In the base of a hand press, four long springs pull a front cross bar towards the rear with up to 3.2 kN in all. This member runs along the centreline and props that bar against the rear cross tube, 787.5 mm away face to face. The two cross members have level undersides; the rear one is 50 mm high and the front one 40 mm, and it joins both. Springs of 50 mm diameter run alongside, their axes 54 mm to each side of the centreline, and a sliding bed passes 53 mm above the undersides. The press is made 300 times a year.

This is a strut in light compression, so the room around it decides the section. The springs leave 2 × (54 − 25) = 58 mm between their coils, and the bed leaves 53 mm of height.

A 50 × 50 × 4 mm mild steel tube fits both, with 4 mm to the coils on each side and 3 mm under the bed. It also matches the height of the rear tube, so that joint is welded flush top and bottom. At the front it stands 10 mm above the bar, so its 4 mm top wall lies 6 mm clear of the bar's top edge and can't be welded to it. There the tube is welded down both sides, along 34 mm of flat on each; the springs press its end against the bar, so these welds have little to carry.

The stress is 3200 N / 709 mm² = 4.5 MPa, so a thinner wall would carry the load too. The closed section needs no stiffeners. The only work is two square saw cuts, 787.5 mm apart, before welding and powder coating.

CAD program (CadQuery, mm):

```python
"""Middle beam."""

import cadquery as cq

BEAM = 50
BEAM_WALL = 4
BEAM_R = 6
BASE_REAR = -650
CROSS_X = (BASE_REAR + BEAM / 2, 200)
FRONT_T = 25
MIDDLE_L = CROSS_X[1] - CROSS_X[0] - (BEAM + FRONT_T) / 2

bore = (
    cq.Workplane("XY")
    .rect(BEAM - 2 * BEAM_WALL, BEAM - 2 * BEAM_WALL)
    .extrude(MIDDLE_L)
    .edges("|Z")
    .fillet(BEAM_R - BEAM_WALL)
)

result = (
    cq.Workplane("XY")
    .rect(BEAM, BEAM)
    .extrude(MIDDLE_L)
    .edges("|Z")
    .fillet(BEAM_R)
    .cut(bore)
)
```
